- The forearm of a robot, between elbow and wrist; 405 mm from face to face.
- At each end it slides over a fixed aluminium ring, Ø74.36 and 15.3 mm long, and butts against a Ø83 face.
- The rings have radial M3 threads and take Ø4 spring pins, all 8 mm from the tube's ends: twelve of each at the elbow, eight at the wrist.
- Both rings count their angles from one line along the tube, clockwise as one looks at that end of it. The first thread stands at 19.8° at the elbow and 29.7° at the wrist, the first pin at 9° and 13.5°; the others follow at even steps.
- Screw heads and pins must disappear under a rubber band at each end, 10 mm wide and 1.2 mm thick, that begins 3.5 mm from the face and ends flush with Ø83.
- Peak moment at the elbow end: 204 N m, in bending or twist. No play is allowed.
- A wire trunk lies inside.
- Its weight hangs on the shoulder, so keep it light.
- 400 a year.

Both ends are Ø83 and the tube is straight, so drawn 6061 tube is turned outside and needs no casting. The bore is Ø74. Between the ends the outside narrows over smooth flares to Ø79, which leaves a 2.5 mm wall and about 0.7 kg.

The end seats are Ø74.4, 23 mm deep. The band's groove is Ø80.6, so 3.1 mm of wall remain where the fasteners sit. That ring of holes is the weakest place: at the elbow, 24 holes take about 42% of it and leave some 8,200 mm³ of section modulus. 204,000 / 8,200 = 25 MPa, which is low.

Countersunk screws lie just below the groove's floor. The pins carry the moment without play; the worst takes 2 × 204 / (12 × 0.0372) = 914 N. Their holes are drilled through tube and ring together, so the pieces stay paired.

A Ø2 index hole marks each collar. Paint finishes the outside.

The part in CadQuery (millimetres):

```python
"""Forearm tube."""

import cadquery as cq

FOREARM = 532.5
CLEAR = 3.4
HEAD = 5.5  # ISO 4762
LEAD = 0.5  # lead-in chamfer
SHEAR_D = 4

# The joints at both ends. Radii unless named otherwise
R = 41.5  # at the seams
PORT = 63.5  # x of the port's face
RIM = 3.5  # width of the collar at a tube's end
BAND = 10  # width of a tube's band
N = 8  # screws in each circle
ROOT_N = 12  # the forearm's root, which bears the elbow's whole torque
BOLTS = 34  # flange to the next link
RADIAL_M = 3  # thread of the screws under a tube's band
SPIGOT = BOLTS + HEAD / 2 + 0.45  # a link tube's bore
CUFF = RIM + BAND  # a tube's plain end
RADIAL_Z = RIM + RADIAL_M + 1.5  # of the screws and pins in it

BAND_T = 1.2
MARK_D = 2
MARK_DEEP = 2
ELBOW_REACH = 64
FORE_TUBE = FOREARM - ELBOW_REACH - PORT
FORE_WAIST, FORE_FLARE = 39.5, 70
FORE_BORE = 37
TUBE_SEAT = 23
SUNK_R = R - BAND_T - 0.2  # the radius at which the heads under a band lie


def tube_body():
    """The link tube with the spigots' seats and the bands' grooves: flare, waist, flare."""
    low = [
        (FORE_BORE, TUBE_SEAT + SPIGOT - FORE_BORE),
        (SPIGOT, TUBE_SEAT),
        (SPIGOT, LEAD),
        (SPIGOT + LEAD, 0),
        (R, 0),
        (R, RIM),
        (R - BAND_T, RIM),
        (R - BAND_T, CUFF),
        (R, CUFF),
    ]
    high = [(x, FORE_TUBE - z) for x, z in reversed(low)]
    rise = R - FORE_WAIST
    flare_r = (rise**2 + (FORE_FLARE - CUFF) ** 2) / (2 * rise)
    return (
        cq.Workplane("XZ")
        .polyline(low)
        .radiusArc((FORE_WAIST, FORE_FLARE), flare_r)
        .lineTo(FORE_WAIST, FORE_TUBE - FORE_FLARE)
        .radiusArc(high[0], flare_r)
        .polyline(high[1:], includeCurrent=True)
        .close()
        .revolve(360, (0, 0, 0), (0, 1, 0))
    )


def around(tool, r, n, phase):
    """Copies of a tool that points along +x, in a circle under a band."""
    return (
        cq.Workplane("XY", origin=(0, 0, RADIAL_Z))
        .polarArray(r, phase * 360 / n, 360, n)
        .eachpoint(lambda loc: tool.val().moved(loc), True)
    )


def countersunk(m, depth):
    """Hole for an ISO 10642 screw whose head lies at x = 0."""
    r, head = CLEAR / 2, 1.12 * m
    return (
        cq.Workplane("XZ")
        .polyline([(-depth, 0), (-depth, r), (r - head, r), (0.5, head + 0.5), (0.5, 0)])
        .close()
        .revolve(360, (0, 0, 0), (1, 0, 0))
    )


def tube_end(n):
    """The index hole and the holes for screws and pins."""
    mark = (
        cq.Workplane("YZ", origin=(R - MARK_DEEP, 0, RIM / 2))
        .circle(MARK_D / 2)
        .extrude(MARK_DEEP + 1)
    )
    screws = around(countersunk(RADIAL_M, 6), SUNK_R, n, 0.66)
    # Spring pins bear the link's moment without play. Their holes are drilled through tube and spigot
    # while these are screwed together, and the two then stay a numbered pair.
    pin = cq.Workplane("YZ").circle(SHEAR_D / 2).extrude(SPIGOT - R - 1)
    pins = around(pin, R, n, 0.3)
    return mark, screws, pins


tube = tube_body()
for holes in tube_end(ROOT_N):
    tube = tube.cut(holes)
for holes in tube_end(N):
    tube = tube.cut(holes.rotate((0, 0, 0), (1, 0, 0), 180).translate((0, 0, FORE_TUBE)))

result = tube
```
